A telescopic hoist has square steel tubes that slide inside one another. Pads near the top of each sliding tube guide it in the next one. This pad serves two tube sizes.

- It sits on the outside of a tube, over two M8 threads that are 60 mm apart on a level line. The tube's top edge is 45 mm above that line.
- The flat part of the narrower tube's face is 120 mm wide.
- The gap to the surrounding tube is 12 mm. A 1.5 mm shim goes under the pad, and about 0.5 mm of running play should remain.
- Side load up to 2.5 kN, sliding at 33 mm/s over strokes of up to 740 mm.
- Salt air, occasional grease; nothing hard may touch the surrounding tube as the pad wears.
- 24 a year.

Shim and play leave 10 mm for the pad. Phosphor bronze slides on steel with little grease and does not rust fast to it in salt air. The blank is laser-cut from 10 mm plate, and the two screw holes are then countersunk.

At 100 × 80 mm the pad stays on the flat of the narrower tube and ends 5 mm below the tube's top. Less the countersinks, its face is about 7,200 mm², so 2.5 kN presses with 0.35 MPa, a light load for bronze.

The countersinks are cut deep enough to sink the screw heads 2 mm below the sliding face. The pad can wear by nearly that much before steel meets steel, and play is taken up with a thicker shim long before. The corners are rounded to 5 mm.

The model, in CadQuery:

```python
"""Upper pad."""

import cadquery as cq

PAD_W = 100
PAD_H = 80
PAD_T = 10
PAD_SCREW = 30
PAD_SUNK = 2  # the screws' heads lie this far under an upper pad's sliding face
SCREW = 8
CLEAR = 9
SIDES = (1, -1)

PAD_HOLES = [(s * PAD_SCREW, 0) for s in SIDES]

# For an ISO 10642 head, which lies that much under the face.
top = 2.24 * SCREW + 2 * PAD_SUNK

result = (
    cq.Workplane("XY")
    .box(PAD_W, PAD_H, PAD_T)
    .edges("|Z")
    .fillet(5)
    .faces(">Z")
    .workplane(origin=(0, 0, PAD_T / 2))
    .pushPoints(PAD_HOLES)
    .cskHole(CLEAR, top, 90)
)
```
